- Job: on a helicopter's side frame for payload, carry load from the top rail down to the point where a stay holds the low rail.
- Both rails are titanium grade 2 tubes, 25 × 1.2 mm, level and parallel. One lies 145 mm above the other.
- Datum: the centre line of an upright 16 mm post that joins the rails.
- The stay meets the low rail 114 mm forward of the datum. The brace must end there.
- At the top rail, leave at least 20 mm between the brace and the post for the welding torch.
- Worst load: 50 kg at 4 g, all on this brace, which is 1,960 N downwards.
- Used outdoors and unpainted. 60 are needed a year.

The foot is given, so only the head's place and the tube are open. I put the head 32 mm forward of the post's centre line. At the underside of the top rail that leaves 22 mm between the two tubes, enough for the torch. The brace then leans 29.5° from upright and is 167 mm long between the rails' centre lines.

The lean raises the load to 1,960 / cos 29.5° = 2,250 N. A 16 × 1.5 mm tube has 68 mm² and sees 33 MPa. At this length it is far from buckling.

It is titanium grade 2 because it's welded to titanium rails, and the bare metal doesn't rust. It is sawn from stock tube, and both ends are notched to the rails' 25 mm round so that the welds have no gaps to fill.

The welds shut the brace at both ends. In a plain tube argon couldn't reach their inner side, where hot titanium turns brittle in air, and trapped gas could blow out the last weld. So the brace has two 3 mm holes through the wall that faces the post, each 40 mm along the brace from a rail's centre line, to let argon in and out. Beside a hole 64 mm² is left, which sees 35 MPa, and about three times that, 106 MPa, at the hole's edge. Grade 2 yields at 275 MPa.

CAD program (CadQuery, mm):

```python
"""Front brace. The constants are places on the helicopter, where the post's centre line is at x = 54. The piece's own origin is at its foot, where its centre line meets the low rail's, and z runs up along it."""

import math
import cadquery as cq

RAIL = (25, 1.2)
BRACE = (16, 1.5)
MID_Z = 625
OUTRIGGER_LOW = 480
NODE_X = 54
BRACE_FEET = (168, -140)
PURGE_D, PURGE_FROM = 3, 40  # holes for argon: diameter, and distance along the brace from each rail's centre line

d, wall = BRACE
run = BRACE_FEET[0] - (NODE_X + 32)
rise = MID_Z - OUTRIGGER_LOW
length = math.hypot(run, rise)

piece = cq.Workplane("XY").circle(d / 2).circle(d / 2 - wall).extrude(length)

# notches for the rails, which cross the brace at a slant
for z in (0, length):
    rail = cq.Plane(origin=(0, 0, z), xDir=(0, 1, 0), normal=(rise, 0, -run))
    piece = piece.cut(cq.Workplane(rail).circle(RAIL[0] / 2).extrude(2.5 * d, both=True))

# from the centre line, so only through the wall that faces the post
purge = (
    cq.Workplane("YZ")
    .pushPoints([(0, PURGE_FROM), (0, length - PURGE_FROM)])
    .circle(PURGE_D / 2)
    .extrude(-d)
)

result = piece.cut(purge)
```
